At the stern of an amphibious vehicle, an opening 570 mm wide and 260 mm high gives access to the engine bay. The cover shuts it and is also the bay's main air outlet, for 0.55 m³/s of hot air. From the opening's centre, twelve M6 threads lie around it: rows of five at a pitch of 149 mm, 143 mm above and below, and one 298 mm to each side. A 38 mm exhaust pipe comes out 90 mm to the left and 93 mm up, and shakes with the engine on its rubber mounts.

A flat rubber gasket lies behind the cover. Waves reach the lower part, so nothing may be open more than 35 mm below the centre. Plan on 25 a year.

Air wants the largest open area, waves want it high, so the slots fill only the upper part. There are 69 upright slots of 11.5 × 74 in two rows, and the lowest point of any is 26 mm below the centre. Together they open 0.057 m², which lets 0.55 m³/s out at about 10 m/s.

The plate is 3 mm 5052 aluminium, cut by laser in one pass. Bars of 3.5 mm remain between slots. It measures 620 × 310, a lap of 25 mm all round the opening for gasket and screws, with 7 mm holes for M6. The exhaust passes a 58 mm hole with 10 mm free all round, so the engine can move that far before the hot pipe touches. Five slots are left out around that hole to keep metal there.

CAD program (build123d, mm):

```python
"""Service cover. The bay's hot air leaves by its slots, which lie above the waves; nothing is fixed to it. Seen from astern, x runs to the left and y up; the opening's centre is at (50, 1030), and the gasket lies on z = 0."""

from build123d import *

SKIN = 3
BEARER_TOP = 660
SERVICE_HOLE, SERVICE_AT, SERVICE_LAP = (570, 260), (50, 1030), 25
SERVICE_SCREWS = [(SERVICE_AT[0] + 149 * i, SERVICE_AT[1] + 143 * j) for i in range(-2, 3) for j in (-1, 0, 1) if j or abs(i) == 2]
SLOT, SLOT_PITCH, SLOT_COLUMNS, SLOT_Z = (11.5, 74), 15, 37, (1041, 1120)  # the engine bay's air outlet
CRANK_HEIGHT = 133
MOUNT_H = 30
BED_T = 10
BED_TOP = BEARER_TOP + MOUNT_H + BED_T
CRANK_Z = BED_TOP + CRANK_HEIGHT
SILENCER_Z = 290
TAIL_X = 140
TAIL_HOLE = 58


def holes(plane, points, diameter, depth):
    """Cuts holes that start on the plane and run against its normal."""
    for point in points:
        extrude(Face(Wire.make_circle(diameter / 2, plane.shift_origin(plane.from_local_coords(point)))), depth, dir=-plane.z_dir, mode=Mode.SUBTRACT)


def service_outline(lap=0):
    with BuildSketch() as outline:
        with Locations(SERVICE_AT):
            RectangleRounded(SERVICE_HOLE[0] + 2 * lap, SERVICE_HOLE[1] + 2 * lap, 10 if lap else 20)
    return outline.sketch


pipe = Vector(TAIL_X, CRANK_Z + SILENCER_Z)
slots = [Vector(SERVICE_AT[0] + SLOT_PITCH * (k - SLOT_COLUMNS // 2), z) for k in range(SLOT_COLUMNS) for z in SLOT_Z]
with BuildPart() as cover:
    with BuildSketch():
        add(service_outline(SERVICE_LAP))
        with Locations(*[slot for slot in slots if (slot - pipe).length > 42]):
            SlotOverall(SLOT[1], SLOT[0], rotation=90, mode=Mode.SUBTRACT)
    extrude(amount=-SKIN)
    for points, diameter in ((SERVICE_SCREWS, 7), ([pipe], TAIL_HOLE)):
        holes(Plane.XY, points, diameter, SKIN)

result = cover.part
```
